Each side of a field rover needs one guard over both its wheels, 100 a year in all, to keep mud off the instruments and to bear a hand leaning on it with 150 N, 10 mm from its outer edge. The tyres are 210 mm across, with axles 105 mm above ground and 147.5 mm ahead of and behind the body's middle, and they reach from 12.5 to 72.5 mm out from its flat side wall, which ends 235 mm from the middle. Above ground, the wall offers M4 threads at 209 mm, 117.5 and 171.5 mm to each side of the middle, and at 180 mm, 55.5 mm to each side; a battery cover between the wheels reaches up to 155 mm and must come off beneath the guard.

One strip of 2 mm DC01 steel covers both tyres. It is laser-cut, bent across five times and powder-coated. It reaches 79 mm out, 6.5 mm past the tread, and its underside runs 10 mm above the tyres. The ends slope down at 35 degrees. Between the wheels it dips to 160 mm, which brings it closer to both treads than a level strip would be and still clears the battery cover.

Four tabs, 20 mm deep, fold down against the wall: a 76 mm one with two screws over each wheel, and a 40 mm one with a single screw on each inner slope. The outer corners are rounded to 10 mm for hands and legs.

The tabs are the weak spot. A hand's 150 N at 69 mm gives 10.4 N m. If one long tab takes it alone, it sees about 230 MPa across its holes, and DC01 may yield there. A short tab alone would see about 440 MPa across its single hole, and would bend for good. The plate passes some of it on to the next tab, but this needs a load test, with the hand over a long tab and then over a short one.

CAD program (build123d, mm):

```python
"""Fender. The faces of its tabs are x = 0."""

from math import cos, radians, sin
from build123d import *

BODY_W = 300
SHEET = 2
SLOPE = 35
SIDE_X = BODY_W / 2
FENDER_Z, FENDER_DIP, FENDER_OUT = 222, 160, 229
FENDER_FLAT, FENDER_END, FENDER_CORNER = (97, 192), 51, 10
TAB_H, TAB_HOLE, TAB_LONG, TAB_SHORT, TAB_PITCH = 20, 13, 76, 40, 54
CLEAR = {3: 3.4, 4: 4.5, 5: 5.5, 6: 6.6}
X = Vector(1, 0, 0)
Z = Vector(0, 0, 1)
SIDES = (1, -1)
CUT = Mode.SUBTRACT
ON_BASE = (Align.CENTER, Align.CENTER, Align.MIN)


def facing(at, way, across=None):
    """A place whose z points along way."""
    return Location(Plane(origin=at, z_dir=way, x_dir=across))


def polar(r, angle):
    return (r * cos(radians(angle)), r * sin(radians(angle)))


def pegs(points, way, d, length, mode=Mode.ADD):
    """Cylinders that start at the points and run along way."""
    with Locations(*[facing(point, way) for point in points]):
        Cylinder(d / 2, length, align=ON_BASE, mode=mode)


def holes(points, way, d, depth):
    pegs(points, way, d, depth, CUT)


def folded(plane, points, thickness, radius=None):
    """The section of a bent strip: points follow one face, and the metal lies to their left."""
    radius, face = radius or thickness, [Vector(*point) for point in points]
    ways = [(b - a).normalized() for a, b in zip(face, face[1:])]
    lefts = [Z.cross(way) for way in ways]
    back = [p + (a + b) * (thickness / (1 + a.dot(b))) for p, a, b in zip(face, lefts[:1] + lefts, lefts + lefts[-1:])]
    with BuildSketch(plane) as sketch:
        with BuildLine():
            Polyline(*face, *back[::-1], close=True)
        make_face()
        for k, (a, b) in enumerate(zip(ways, ways[1:]), 1):
            inner, outer = (back[k], face[k]) if a.cross(b).Z > 0 else (face[k], back[k])
            fillet(sketch.vertices().sort_by_distance(inner)[0], radius)
            fillet(sketch.vertices().sort_by_distance(outer)[0], radius + thickness)
    return sketch.sketch


def fender_tabs():
    """Each tab of a fender: a plane on the fender's top with x toward the wheel, its length, and its screws along it."""
    tabs = []
    for end in SIDES:
        tabs.append((Plane((0, end * sum(FENDER_FLAT) / 2, FENDER_Z), X, Z), TAB_LONG, (-TAB_PITCH / 2, TAB_PITCH / 2)))
        normal = (0, end * (FENDER_DIP - FENDER_Z), FENDER_FLAT[0])
        tabs.append((Plane((0, end * FENDER_FLAT[0] / 2, (FENDER_Z + FENDER_DIP) / 2), X, normal), TAB_SHORT, (0,)))
    return tabs


run, drop = polar(FENDER_END, SLOPE)
half = [(FENDER_FLAT[1] + run, FENDER_Z - drop), (FENDER_FLAT[1], FENDER_Z), (FENDER_FLAT[0], FENDER_Z)]
line = half + [(0, FENDER_DIP)] + [(-y, z) for y, z in half[::-1]]
width = FENDER_OUT - SIDE_X
with BuildPart() as fender:
    extrude(folded(Plane.YZ.offset(2 * SHEET), line, SHEET), width - 2 * SHEET, dir=X)
    tips = [edge for edge in fender.edges() if abs(edge.length - SHEET) < 0.01 and abs(edge.center().Y) > FENDER_FLAT[1] + run - SHEET]
    fillet(tips, FENDER_CORNER)
    for plane, length, screws in fender_tabs():
        section = Plane(plane.origin, X, -plane.y_dir)
        extrude(folded(section, [(4 * SHEET, 0), (0, 0), (0, -TAB_H)], SHEET), length / 2, both=True)
        holes([plane.from_local_coords((0, y, -TAB_HOLE)) for y in screws], X, CLEAR[4], SHEET)

result = fender.part
```
